To carry mist from a cannon, about 0.3 m³/s of air must be moved along a duct of 170 mm bore by a rotor on a 400 W motor that gives 0.3 N m at 12,000 rpm. The rotor must grip a keyed stainless bush, 13 mm across and 17 long, with a collar of 15 mm that has two flats 13.2 mm apart; counted from the face where the motor's shaft comes out, the bush sits from 21.5 to 38.5 mm, and the rotor has 44 mm of length before a ring of 154 mm bore. Damp air and disinfectant pass through, it must allow balancing on its own motor, and 1,000 are needed a year.

Speed makes the load. The tips run at 0.083 × 1,257 = 104 m/s, and the blades pull on their roots with about 7 MPa, which glass-filled nylon bears well. Injection moulding repeats the twisted shape and grips the bush's collar and flats.

At 166 mm across, the fan keeps about 2 mm from the duct. Five blades, 2.8 mm thick along the axis, twist from about 35 degrees at the root to 15 at the tip, since the tip moves faster through the same air. They are narrow, to stay within 0.3 N m.

The hub is a hollow cup, 68 mm across and 32 long, with a boss round the bush. The boss is half a millimetre shorter than the bush at each end, so the shaft's nut clamps only steel.

Five pockets in the hub's face, 3 mm wide and 6 deep, take balancing slugs.

CAD program (CadQuery, mm):

```python
"""Fan. z = 0 is the hub's open end, 6 mm from the face where the motor's shaft comes out; z runs away from the motor."""

import cadquery as cq

BODY_WALL = 3
FAN_R = 83
FAN_HUB_H = 32
BLADES = 5
BUSH_D, BUSH_COLLAR, BUSH_FLATS, BUSH_PROUD = 13, (15, 6), 13.2, 0.5
TRIM_R, TRIM_D, TRIM_DEPTH = 27.5, 3, 6  # the fan's pockets for balancing weights

FAN_HUB_R, FAN_BOSS_L, BLADE_T = 34, 16, 2.8
BUSH_Z = (FAN_HUB_H - FAN_BOSS_L - BUSH_PROUD, FAN_HUB_H + BUSH_PROUD)
BUSH_COLLAR_Z = [(sum(BUSH_Z) + s * BUSH_COLLAR[1]) / 2 for s in (-1, 1)]
BUSH_CHAMFER = 0.3
BLADE_ROWS = [(30, 12, 9), (58, 14, 5.5), (FAN_R + 1, 14, 3.7)]  # radius, half chord across, half chord along the axis


def cone(d, top, z0, z1):
    """A round boss or hole with draft, of diameter d at z0 and top at z1."""
    return cq.Solid.makeCone(d / 2, top / 2, z1 - z0, cq.Vector(0, 0, z0), cq.Vector(0, 0, 1))


def around(shape, r=0, start=0):
    """One copy of the shape for each blade, turned about z."""
    return cq.Workplane("XY").polarArray(r, start, 360, BLADES).eachpoint(lambda loc: shape.moved(loc), True)


def blade(under=None):
    """One twisted blade; with under, all that lies between its middle and that height."""
    mid = FAN_HUB_H / 2
    half = BLADE_T / 2 if under is None else 0
    sections = []
    for x, y, z in BLADE_ROWS:
        low = (mid - z - half, mid + z - half) if under is None else (under, under)
        points = [(x, -y, low[0]), (x, y, low[1]), (x, y, mid + z + half), (x, -y, mid - z + half)]
        sections.append(cq.Wire.makePolygon([cq.Vector(*p) for p in points], close=True))
    return cq.Workplane(obj=cq.Solid.makeLoft(sections))


def fan_hub(wall, past=0):
    r = FAN_HUB_R - wall
    return cq.Workplane(obj=cone(2 * r, 2 * (r - 0.4), -past, FAN_HUB_H - wall)).edges(">Z").fillet(4 - wall)


def bush_body():
    """The bush without its bore. Its collar holds it in the nylon, and two flats on the collar drive the fan."""
    r, c = BUSH_D / 2, BUSH_CHAMFER
    (z0, z1), (collar0, collar1) = BUSH_Z, BUSH_COLLAR_Z
    profile = [
        (0, z0), (r - c, z0), (r, z0 + c),
        (r, collar0 - c), (r + c, collar0), (BUSH_COLLAR[0] / 2, collar0),
        (BUSH_COLLAR[0] / 2, collar1), (r + c, collar1), (r, collar1 + c),
        (r, z1 - c), (r - c, z1), (0, z1),
    ]
    flats = cq.Workplane("XY", origin=(0, 0, z0 - 1)).rect(2 * BUSH_D, BUSH_FLATS).extrude(z1 - z0 + 2)
    return cq.Workplane("XZ").polyline(profile).close().revolve(360, (0, 0, 0), (0, 1, 0)).intersect(flats)


vane = blade().intersect(cq.Workplane("XY").circle(FAN_R).extrude(FAN_HUB_H))

# under each blade the hub's draft runs the other way
root = blade(-1).intersect(cq.Workplane(obj=cone(2 * FAN_HUB_R + 0.4, 2 * FAN_HUB_R + 1.2, 0, FAN_HUB_H)))

boss = cone(BUSH_D + 6, BUSH_D + 6.6, FAN_HUB_H - FAN_BOSS_L, FAN_HUB_H - 1)
trim_boss = cone(TRIM_D + 4.6, TRIM_D + 5, FAN_HUB_H - TRIM_DEPTH - 2, FAN_HUB_H - 2)
trim_pocket = cone(TRIM_D, TRIM_D + 0.2, FAN_HUB_H - TRIM_DEPTH, FAN_HUB_H)

result = (
    fan_hub(0)
    .union(around(vane.val()))
    .union(around(root.val()))
    .cut(fan_hub(BODY_WALL, 1))
    .union(cq.Workplane(obj=boss))
    .union(around(trim_boss, TRIM_R, 180 / BLADES))
    .cut(around(trim_pocket, TRIM_R, 180 / BLADES))
    .cut(bush_body())
)
```
